- Push-up handle on the rear cross foot of an exercise bench, one on each side: 20,000 a year.
- Datum: top face of the foot, a steel tube 28.6 mm high with a 1.5 mm wall, at the centre of a 22.6 mm hole that goes through both its walls. The handle is welded in there.
- The hand holds a foam sleeve, 107 mm long and 30 mm outside, stretched over a straight, level length that points towards the front of the bench.
- At least 80 mm must stay free under the sleeve for the knuckles.
- Load: 600 N down at the middle of the sleeve, with 1.5 times that before yielding.
- Sweaty hands, indoor use.

One tube with one bend gives both the upright and the grip, so the only welds are at the foot. The tube is 22.2 mm in diameter to enter the 22.6 mm hole, and it runs the full 28.6 mm down through the foot. Welded to both walls, it is held as a couple and doesn't lean on one thin wall.

The grip's axis is 110 mm above the foot, which leaves 95 mm under the sleeve. The bend has a 45 mm radius, about twice the diameter, which suits rotary draw bending. The level arm reaches 152 mm forward, so 107 mm of it is straight: exactly the sleeve.

The middle of the sleeve is 98.5 mm in front of the root, so 600 N gives 59 Nm. With a 1.5 mm wall that is 125 MPa, or 187 MPa at 1.5 times, inside the 355 MPa of the S355 used. It is powder coated after welding.

The part in CadQuery (millimetres):

```python
"""Handle."""

import cadquery as cq

INCH = 25.4
WALL = 1.5
BASE_H = 1.125 * INCH
HANDLE_D = 0.875 * INCH
HANDLE_H = 110
HANDLE_L = 152
HANDLE_R = 45
HANDLE_IN = BASE_H

path = (
    cq.Workplane("YZ")
    .moveTo(0, -HANDLE_IN)
    .lineTo(0, HANDLE_H - HANDLE_R)
    .tangentArcPoint((-HANDLE_R, HANDLE_H), relative=False)
    .lineTo(-HANDLE_L, HANDLE_H)
)

handle = (
    cq.Workplane("XY", origin=(0, 0, -HANDLE_IN))
    .circle(HANDLE_D / 2)
    .circle(HANDLE_D / 2 - WALL)
    .sweep(path)
)

result = handle
```
